- Carries a 3.2 kg wire feeder behind the elbow of a welding robot. Allow three times its weight for the arm's jerks.
- Datum: midway between the front pair of threads in the elbow's top pad; x rearwards, y to the robot's right, z up from the pad.
- Elbow pad: M6 threads at x 0 and 18, y ±16.
- Feeder: M6 threads in its underside at x 79 and 173, y ±16. Its centre of mass is at about x 115, y −43, z 150.
- The feeder's underside must be at z 65, to bring the wire into line with the forearm. A 3 mm insulating pad lies under it.
- Each feeder screw passes through an insulating bush 9.7 mm across.
- A cable bundle is clipped to the bracket's underside at x 117, y 6, where no nut can be held. One M5 × 8 screw goes through the clip's 2 mm tab and two 1 mm washers, which keep its tip off the insulating pad.
- Dust and spatter. 1,000 a year.

The feeder sits behind its foot and 65 mm above it, so one strip bent to a Z does the job. I laser-cut it from 5 mm S235 steel, bend it twice and powder coat it. A casting would need a pattern for the same shape.

The load is 3.2 × 9.81 × 3 = 94 N, and a jerk can come from any side. The longest lever that bends the foot at its rear screws is √(97² + 150²) = 179 mm. Across those holes the 54 mm strip keeps 40.8 mm, so the stress is 94 × 179 / (40.8 × 5² / 6) = 99 N/mm², well within the 235 N/mm² at which this steel yields. A sideways jerk twists the strip, with 94 × √(43² + 150²) / (54 × 5² / 3) = 33 N/mm² of shear, which it also bears.

The upright has 36 mm of straight between bends of 8 mm inside radius, which puts the shelf's top at z 62, ready for the 3 mm pad. The shelf has 128 mm of straight length. Its four holes are 10 mm for the bushes, and the foot's are 6.6 mm for bare M6 screws. A tapped M5 hole takes the clip's screw, which holds by five turns.

The part in CadQuery (millimetres):

```python
"""Feeder bracket. The origin is the middle of the foot's front edge, on the pad: 10 mm ahead of the brief's datum, with the same axes."""

import cadquery as cq

thick, radius, width = 5, 8, 54
legs = (46, 36, 128)
# holes: leg, along it, across, diameter
holes = [
    (0, 10, -16, 6.6), (0, 10, 16, 6.6), (0, 28, -16, 6.6), (0, 28, 16, 6.6),
    (2, 22, -16, 10), (2, 116, -16, 10), (2, 22, 16, 10), (2, 116, 16, 10),
    (2, 60, 6, 5),
]

outer = radius + thick
riser_x = legs[0] + outer  # underside of the upright leg
riser_top = outer + legs[1]
shelf_x = riser_x + radius  # start of the top leg
shelf_z = riser_top + radius
end_x = shelf_x + legs[2]

# The bent strip, seen from the side
part = (
    cq.Workplane("XZ")
    .moveTo(0, 0)
    .lineTo(legs[0], 0)
    .tangentArcPoint((riser_x, outer), relative=False)
    .lineTo(riser_x, riser_top)
    .tangentArcPoint((shelf_x, shelf_z), relative=False)
    .lineTo(end_x, shelf_z)
    .lineTo(end_x, shelf_z + thick)
    .lineTo(shelf_x, shelf_z + thick)
    .tangentArcPoint((riser_x - thick, riser_top), relative=False)
    .lineTo(riser_x - thick, outer)
    .tangentArcPoint((legs[0], thick), relative=False)
    .lineTo(0, thick)
    .close()
    .extrude(width / 2, both=True)
)

# The foot and the top leg do not overlap in plan, so each hole goes straight through
leg_starts = {0: 0, 2: shelf_x}
for leg, along, across, d in holes:
    part = part.cut(
        cq.Workplane("XY")
        .center(leg_starts[leg] + along, across)
        .circle(d / 2)
        .extrude(shelf_z + thick)
    )

result = part
```
